- Job: roof over the wires where two motor arms meet the electronics housing on a drone's right side, and seat for the radio above them.
- Datum: x to the left and y rearward from the aircraft's middle, z up from the arms' top face. The deck is at z = -4.
- The housing's wall is at x = -27 and rises to z = 29.
- The arms leave from (-38, ±18.5) at 41° to the x axis. Three motor wires and thin leads run along each, under covers 12.7 mm wide.
- Screws of 2.2 mm come up through the deck at (-41, 0) and (-31.5, 39).
- The radio is 16 x 44 x 11 mm, 18 g, centred on (-38, 2), with its leads at the rear.
- The radio's cover ends at x = -50 and is screwed from that side at y = -25 and 38, 21.2 mm up.
- Knocks load the radio with about 10 N.
- Needed: 100 a year.

Roof and shelf share the same two screws, so I make them one piece. Sintered PA12 suits it: the hood is a thin shell with openings on three sides, and 100 a year do not pay for a mould.

The hood has 1.2 mm walls and is 16 mm high at the housing, sloping down outward. It is open toward the housing, and a door 7.6 mm wide and 11 mm high leads the wires into each arm cover.

The shelf lies just above it, 1.5 mm thick with its top at z = 18. Two 2 mm ribs carry it on the hood's slope. It reaches back to y = 45, well past the hood, so a 6 mm leg stands on the deck at (-31.5, 39) and takes the second screw in a pilot 12 mm deep. Two lugs on the shelf take the cover's screws, set in by 1.2 mm for the cover's wall.

The part in FreeCAD (millimetres):

```python
"""Radio base. The right hood, with the radio's shelf on its back."""

import math
import FreeCAD as App
import Part
from FreeCAD import Vector

SIDES = (1, -1)
UP = Vector(0, 0, 1)
LEFT = Vector(1, 0, 0)
TAPPING_PILOT = 1.75
TAPPING_BOSS = 5.5
WALL, THIN_WALL = 1.5, 1.2
TRUSS_T = 4
ROTOR_X, ROTOR_Y = 103, 75
ARM_W = 10
ARM_ROOT = (38, 18.5)
ARM_ANGLE = math.degrees(math.atan2(ROTOR_Y - ARM_ROOT[1], ROTOR_X - ARM_ROOT[0]))
HOOD_SCREW, HOOD_PILOT_Z = (41, 0), 8
HOOD_H, HOOD_EAVES, HOOD_X = 16, 3.5, 56
HOUSE_X = 27
HOUSE_BULGE = 31.5
RADIO_X, RADIO_Y, RADIO_SHELF_Z = (-50, -27.5), (-31, 45), 18
RADIO_LEG, RADIO_LUGS = (-31.5, 39), (-25, 38)


def rounded(points):
    """A polygon's face in XY; a point's third number rounds its corner."""
    corners = [Vector(p[0], p[1], 0) for p in points]
    edges, ends = [], []
    for i, (corner, point) in enumerate(zip(corners, points)):
        start = end = corner
        if len(point) > 2:
            radius = point[2]
            a = (corners[i - 1] - corner).normalize()
            b = (corners[(i + 1) % len(corners)] - corner).normalize()
            half_angle = a.getAngle(b) / 2
            start = corner + a * (radius / math.tan(half_angle))
            end = corner + b * (radius / math.tan(half_angle))
            middle = corner + (a + b).normalize() * (radius / math.sin(half_angle) - radius)
            edges.append(Part.Arc(start, middle, end).toShape())
        ends.append((start, end))
    for i in range(len(ends)):
        edges.append(Part.makeLine(ends[i - 1][1], ends[i][0]))
    return Part.Face(Part.Wire(Part.sortEdges(edges)[0]))


def block(xs, ys, zs):
    return Part.makeBox(xs[1] - xs[0], ys[1] - ys[0], zs[1] - zs[0], Vector(xs[0], ys[0], zs[0]))


def prism_y(face, span):
    """A face drawn in (x, z), extruded over a span of y."""
    upright = face.rotated(Vector(0, 0, 0), Vector(1, 0, 0), 90)
    return upright.translated(Vector(0, span[0], 0)).extrude(Vector(0, span[1] - span[0], 0))


def pin(place, d, span):
    """A round boss or hole along z."""
    return Part.makeCylinder(d / 2, span[1] - span[0], Vector(place[0], place[1], span[0]))


def step(point, angle, length):
    return point[0] + length * math.cos(math.radians(angle)), point[1] + length * math.sin(math.radians(angle))


def make_wire_hood():
    """Closes the fork between two arm covers; z = 0 is the arms' top face.
    Drawn for the left side, at positive x, and mirrored below for the right.
    The cut ahead of y = -17 clears a bulge that the housing has on the left only; on the right it leaves a gap of 4.8 x 6 under the shelf."""
    door = [step(step(ARM_ROOT, ARM_ANGLE, -0.3), ARM_ANGLE + s * 90, ARM_W / 2 + THIN_WALL) for s in SIDES]
    half = [(HOUSE_X - 5, door[0][1]), *door, (HOOD_X, 10.5)]
    plan = rounded([(x, -y) for x, y in half] + half[::-1])
    front_view = rounded([(HOUSE_X - 5, -5), (HOOD_X, -5), (HOOD_X, HOOD_EAVES, 2), (HOUSE_X + 10, HOOD_H, 4), (HOUSE_X - 5, HOOD_H)])
    room = plan.makeOffset2D(-THIN_WALL).extrude(UP * HOOD_H)
    room = room.common(prism_y(front_view.makeOffset2D(-THIN_WALL), (-30, 30)))

    hood = plan.extrude(UP * HOOD_H).cut(room)
    hood = hood.fuse(pin(HOOD_SCREW, TAPPING_BOSS, (0, HOOD_H)))
    hood = hood.common(prism_y(front_view, (-30, 30)))
    hood = hood.cut(block((0, HOUSE_X + 0.3), (-30, 30), (0, HOOD_H)))
    hood = hood.cut(block((0, HOUSE_BULGE + 0.3), (-30, -17), (0, HOOD_H)))
    for end in SIDES:
        doorway = block((-2, 2), (-3.8, 3.8), (0, 11))
        doorway.Placement = App.Placement(Vector(ARM_ROOT[0], end * ARM_ROOT[1], 0), App.Rotation(UP, end * ARM_ANGLE))
        hood = hood.cut(doorway)
    hood = hood.cut(pin(HOOD_SCREW, TAPPING_PILOT, (0, HOOD_PILOT_Z)))
    return hood.removeSplitter()


under = RADIO_SHELF_Z - WALL
base = make_wire_hood().mirror(Vector(0, 0, 0), LEFT)
parts = [block(RADIO_X, RADIO_Y, (under, RADIO_SHELF_Z))]
for y in (-8, 8):
    rib = rounded([(RADIO_X[1], under), (-48, under), (-48, 8.2), (-36.5, HOOD_H - 0.8), (RADIO_X[1], HOOD_H - 0.6)])
    parts.append(prism_y(rib, (y - 1, y + 1)))
parts.append(pin(RADIO_LEG, 6, (-TRUSS_T, under)))
holes = [pin(RADIO_LEG, TAPPING_PILOT, (-TRUSS_T, HOOD_PILOT_Z))]
lug = RADIO_X[0] + THIN_WALL
for y in RADIO_LUGS:
    parts.append(block((lug, lug + 6), (y - 2.75, y + 2.75), (RADIO_SHELF_Z, RADIO_SHELF_Z + 6)))
    holes.append(Part.makeCylinder(TAPPING_PILOT / 2, 6, Vector(lug, y, RADIO_SHELF_Z + 3.2), LEFT))
for part in parts:
    base = base.fuse(part)
for hole in holes:
    base = base.cut(hole)

result = base.removeSplitter()
Part.show(result)
```
